Join an aileron to its wing so that it swings 20° each way, without play, for the life of a model plane. There are two per plane, so 10,000 a year.

Wing and aileron stand 2 mm apart along a straight line. The aileron is 258 mm long. Across the gap, both have a flat recess in their upper surface, 12.4 mm wide in all, centred on the gap and about 0.5 mm deep. Nothing may stand above the surface. Both parts are moulded foam and can be glued.

The air loads the aileron with 5 N at top speed, and its pushrod can pull with 18 N. It works outdoors between 0 and 40 °C.

A strip that bends has no play and no pins to wear. PET film does this well: it is tough, takes repeated bending and can be glued. A steel-rule die cuts it as a plain rectangle, 257 x 12 x 0.125.

The thickness follows from the bend. 20° over the 2 mm gap is a radius of 5.7, so the film's surface strains by 0.0625 / 5.7 = 1.1%, which PET takes elastically. At twice the thickness the strain would double to 2.2%, about where it starts to take a set.

The width leaves 5 mm to glue on each side. Over 257 mm that is 1,285 mm², so a pull of 18 N loads the glue with only 0.014 MPa. The film is 1 mm shorter than the aileron and lies below the surface in its recess.

CAD program (build123d, mm):

```python
"""Aileron hinge."""

import math
from bisect import bisect
from build123d import *

GLUE = 0.08  # bond line
WING_LE, WING_TE, TE_THICK = 236, 402, 3
WING_BASE, DIHEDRAL = (50, 89.5), 1.2  # a point of the flat underside
WING_ROWS = [(44, WING_LE, 22.5, 0), (160, WING_LE, 20.8, 0), (265, WING_LE, 19.2, 0), (296, 238, 18.6, 0), (360, 248.5, 17, 0), (416, 262, 15, 0), (452, 275, 13.5, 0)]
WING_FOIL = (-5, [0, 0.012, 0.042, 0.095, 0.177, 0.3, 0.455, 0.63, 0.795, 0.925, 0.993, 0.98, 0.87, 0.665, 0.37, 0])
AILERON_X = (181, 441)
AILERON_Y = 368
WING_SERVO, WING_HORN = (246.5, 319.5), (247.5, 381.5)
SERVO_SIZE, SERVO_SHAFT_IN, SERVO_FOOT, SERVO_LUG = (23, 12, 22), 6, 30.5, (32, 2, 16)  # 9 g class; heights run up from the foot, which lies 30.5 below the arm's face
ARM_HOLES = (12, 9)
HORN_BASE = (11, 11, 1.4)
HORN_HOLES = [(-4, 11), (-3, 7.6)]
HORN_CLAMP = 6
HORN_PEGS = 3.4
HINGE_GAP, FILM_WIDTH, FILM_T, HINGE_BEVEL = 2, 12, 0.125, 17


def tan(degrees):
    return math.tan(math.radians(degrees))


def outline(points, plane=Plane.XY, radius=0):
    """A polygon as a sketch that looks the same way as its plane."""
    if sum(a[0] * b[1] - b[0] * a[1] for a, b in zip(points, [*points[1:], points[0]])) < 0:
        points = points[::-1]
    face = Face(Wire.make_polygon([(u, v, 0) for u, v in points]))
    return plane.location * (face.fillet_2d(radius, face.vertices()) if radius else face)


def prism(points, plane, start, end, radius=0):
    return Solid.extrude(outline(points, plane.offset(start), radius), plane.z_dir * (end - start))


def corners(u0, u1, v0, v1):
    return [(u0, v0), (u1, v0), (u1, v1), (u0, v1)]


def block(x0, x1, y0, y1, z0, z1):
    return prism(corners(x0, x1, y0, y1), Plane.XY, z0, z1)


def pin(d, start, end, d_end=None):
    """A cylinder or cone from point to point."""
    way = Vector(end) - Vector(start)
    plane = Plane(start, z_dir=way)
    return Solid.make_cone(d / 2, d_end / 2, way.length, plane) if d_end else Solid.make_cylinder(d / 2, way.length, plane)


def faired(rows, at):
    """The row at a station, on curves that pass through the given rows and never overshoot them."""
    k = min(max(bisect([r[0] for r in rows], at) - 1, 0), len(rows) - 2)
    rate = lambda i: [(v - u) / (rows[i + 1][0] - rows[i][0]) for u, v in zip(rows[i], rows[i + 1])]
    slope = lambda i: [2 * p * q / (p + q) if p * q > 0 else 0 for p, q in zip(rate(max(i - 1, 0)), rate(min(i, len(rows) - 2)))]
    h = rows[k + 1][0] - rows[k][0]
    t = (at - rows[k][0]) / h
    return [(1 + 2 * t) * (1 - t) ** 2 * a + t * (1 - t) ** 2 * h * p + t * t * (3 - 2 * t) * b + t * t * (t - 1) * h * q for a, b, p, q in zip(rows[k], rows[k + 1], slope(k), slope(k + 1))]


def foil_points(table, lead, trail, thick, inset=0.0):
    first, heights = table
    blunt = TE_THICK / 2 if first == -10 else TE_THICK
    roots = [(first + k) / 10 for k in range(len(heights))]
    line = [Vector(lead + (trail - lead) * u * u, h * thick + (math.copysign(blunt * u ** 6, u) if u > 0 or first == -10 else 0)) for u, h in zip(roots, heights)]
    ways = [(line[min(k + 1, len(line) - 1)] - line[max(k - 1, 0)]).normalized() for k in range(len(line))]
    if first > -10:
        ways[0] = Vector(-1, 0)
    return [(p.X + inset * w.Y, p.Y - inset * w.X) for p, w in zip(line, ways)]


def wing_base(x):
    return WING_BASE[1] + tan(DIHEDRAL) * (x - WING_BASE[0])


def wing_top(x, y):
    _, lead, thick, _ = faired(WING_ROWS, x)
    return wing_base(x) + faired(foil_points(WING_FOIL, lead, WING_TE, thick)[5:], y)[1]


UNDERSIDE = Plane((0, 0, wing_base(0)), x_dir=(1, 0, tan(DIHEDRAL)), z_dir=(-tan(DIHEDRAL), 0, 1))


class Control:
    """A control surface of the left side with its hinge, servo, horn and pushrod, in the coordinates of its panel."""

    def __init__(self, hinge, slope, span, shaft, seat, holes, rod_length):
        start, end = map(Vector, hinge)
        along = (end - start).normalized()
        aft = Vector(0, 0, 1).cross(along).normalized() - Vector(0, 0, slope)
        self.hinge, self.length = Plane(start, x_dir=along, z_dir=along.cross(aft)), (end - start).length
        self.span, self.aft = Vector(span), Vector(0, 1, 0)
        self.down = self.aft.cross(self.span)
        self.shaft, self.seat, self.rod_length = Vector(shaft), Vector(seat), rod_length
        self.arm, self.horn_hole = ARM_HOLES[holes], HORN_HOLES[holes]

    def room(self):
        """The notch for the surface, and the land for the film."""
        return [self.hinge.location * block(0, self.length, -HINGE_GAP / 2, 70, -25, 25), self.land()]

    def land(self):
        return self.hinge.location * block(0, self.length, -FILM_WIDTH / 2 - 0.2, FILM_WIDTH / 2 + 0.2, 0, 5)

    def blank(self):
        """What the surface keeps of its panel's skin: bevelled under the hinge, with a gap at each end."""
        front = HINGE_GAP / 2
        return self.hinge.location * prism([(front, 9), (front, -2.6), (front + 22 * tan(HINGE_BEVEL + 7), -24.6), (60, -24.6), (60, 9)], Plane.YZ, 1, self.length - 1)

    def horn_seats(self):
        """The pad that the horn clamps, and what is cleared for its base, backplate and pegs."""
        at, (long, wide, _) = Plane(self.seat, x_dir=self.aft, z_dir=self.down).location, HORN_BASE
        room = corners(-long / 2 - 0.1, long / 2 + 0.1, -wide / 2 - 0.1, wide / 2 + 0.1)
        return [at * prism(room, Plane.XY, -HORN_CLAMP, 0)], [at * prism(room, Plane.XY, 0, 5), at * prism(room, Plane.XY, -HORN_CLAMP - 8, -HORN_CLAMP),
                                                             *(at * pin(2.1, (u, 0, 1), (u, 0, -HORN_CLAMP - 1)) for u in (-HORN_PEGS, HORN_PEGS))]

    def servo_pocket(self, extra=0.0):
        """The bed of the case and its lugs, and the bay in which the arm swings; extra takes both that much deeper."""
        plane = Plane(self.shaft, x_dir=self.span, z_dir=-self.down)
        (long, wide, high), (lugs, lug_t, lug_at), fit = SERVO_SIZE, SERVO_LUG, GLUE
        front, rear, foot, ear = SERVO_SHAFT_IN - long - fit, SERVO_SHAFT_IN + fit, -SERVO_FOOT - fit, (lugs - long) / 2
        lug = (lug_at - SERVO_FOOT - fit, lug_at + lug_t - SERVO_FOOT + fit)
        bed = [(foot, front), (lug[0], front), (lug[0], front - ear), (lug[1], front - ear), (lug[1], front), (high - SERVO_FOOT + fit, front), (high - SERVO_FOOT + fit, -11),
               (-3.5, -11), (-3.5, rear), (lug[1], rear), (lug[1], rear + ear), (lug[0], rear + ear), (lug[0], rear), (foot, rear)]
        return [prism(bed, plane, -20, wide / 2 + extra), prism(corners(-6.5, 8, -12.5, 12.5), plane, -20, 4.2 + extra, 2.5)]


WING_SPAN_WAY = tuple(UNDERSIDE.x_dir)
AILERON = Control([(x, AILERON_Y, wing_top(x, AILERON_Y) - 0.5) for x in AILERON_X], 0.19, WING_SPAN_WAY,
                  (*WING_SERVO, wing_base(WING_SERVO[0]) + SERVO_SIZE[1] / 2), (*WING_HORN, wing_base(WING_HORN[0])), 0, 46)
control = AILERON

with BuildPart() as film:
    with BuildSketch():
        Rectangle(round(control.length) - 3, FILM_WIDTH)
    extrude(amount=FILM_T)

result = film.part
```
